A wardrobe's outer doors hang between columns that reach further in than the side boards. A packing piece on each side has to bring the hinges in line with the column. Depths are from the carcass front.

- Fixed to the inner face of a 16 mm side board, between bottom and top boards 2,009 mm apart.
- Hinge plates must lie 22 mm in from that face, level with the column's inner edge.
- Five hinges: at mid-height, and 448 and 896 mm above and below it. Each plate has two screws 32 mm apart in height, 33 mm deep, reaching 11 mm into the piece. The hinge covers depths of 7 to 53 mm.
- Loose shelves begin at a depth of 66 mm.
- Door: 7 kg, its centre 240 mm from the hinges.
- The same piece for left and right; 12,000 a year; fitted with a screwdriver.

One continuous batten holds all five plates in line, which five separate blocks would leave to the buyer. It is MDF, 22 mm thick to meet the column's edge, sawn, bored and painted.

At 64 mm deep it backs the whole hinge with 11 mm to spare, and stays 2 mm clear of the shelves. Its length is 2,008 mm, which leaves 0.5 mm at each end, so it slips between top and bottom without forcing them apart.

The door's weight pulls on the outer hinges with only about 70 × 240 / 1,792 = 9 N. Ten countersunk 4 × 35 mm screws hold the batten, one 64 mm above and one 64 mm below each hinge's centre, clear of the plates. They go 13 mm into the 16 mm side and do not break through.

The holes are symmetrical about the middle, so the batten turns end for end to serve the other side.

The model, in FreeCAD:

```python
"""Hinge batten.

The origin is the batten's middle: x runs along its height, y toward the back
(y = 0 is 32 mm behind the carcass front) and z away from the side board.
"""

import FreeCAD as App
import Part
from FreeCAD import Vector

HEIGHT = 2200
BOARD = 16
DECK_T = 18  # top and bottom
SIDE_SET = 3  # the sides stand this far inside the pilasters' outer edges
GLIDE_H = 4
END_PLAY = 0.5  # at each end of the batten, between bottom and top
BATTEN_W = 64
PLINTH_H = 90
PILASTER_W = 41
PILASTER_T = 22
CORNICE_H = 45
DOOR_W = 492
GAP = 3
DOOR_T = 18
M4_CLEAR = 4.5
PITCH = 32
PLATE_T = 2
HINGE_LEVELS = [k * 14 * PITCH for k in range(-2, 3)]
INSET = dict(screws=37, rise=3)
BATTEN_SCREWS, BATTEN_SCREW_Y = [z + s * 2 * PITCH for z in HINGE_LEVELS for s in (-1, 1)], 44
SCREW_SIZES = {"Plate screw": (3.5, 16, 2.5), "Batten screw": (4, 35, 3)}  # diameter, length, pilot
OPENING = 3 * DOOR_W + 4 * GAP
BODY_W = OPENING + 2 * PILASTER_W
CARCASS_W = BODY_W - 2 * SIDE_SET
INNER_W = CARCASS_W - 2 * BOARD
BASE_Z, TOP_Z = GLIDE_H + PLINTH_H, HEIGHT - CORNICE_H - BOARD
FRONT_H = TOP_Z - BASE_Z
INNER_H = FRONT_H - 2 * DECK_T
BUFFER_H = PILASTER_T - DOOR_T
BATTEN_T = (INNER_W - OPENING) / 2

_, plate_screw_l, plate_pilot = SCREW_SIZES["Plate screw"]
batten_screw_d, _, _ = SCREW_SIZES["Batten screw"]
plate_screw_y = INSET["screws"] - BUFFER_H - BATTEN_W / 2
plate_screws = [(z + s * PITCH / 2, plate_screw_y) for z in HINGE_LEVELS for s in (-1, 1)]
batten_screws = [(x, BATTEN_SCREW_Y - BATTEN_W / 2) for x in BATTEN_SCREWS]

length = INNER_H - 2 * END_PLAY
top = BATTEN_T / 2
down = Vector(0, 0, -1)
batten = Part.makeBox(length, BATTEN_W, BATTEN_T, Vector(-length / 2, -BATTEN_W / 2, -top))

holes = []
# pilots for the hinge plates' screws, whose heads stand above the batten
pilot_depth = plate_screw_l - PLATE_T - INSET["rise"]
for x, y in plate_screws:
    holes.append(Part.makeCylinder(plate_pilot / 2, pilot_depth, Vector(x, y, top), down))
# countersunk holes for the screws into the side
for x, y in batten_screws:
    holes.append(Part.makeCylinder(M4_CLEAR / 2, BATTEN_T, Vector(x, y, top), down))
    # 90 degrees: as deep as its radius
    holes.append(Part.makeCone(batten_screw_d, 0, batten_screw_d, Vector(x, y, top), down))

result = batten.cut(holes).removeSplitter()
Part.show(result)
```
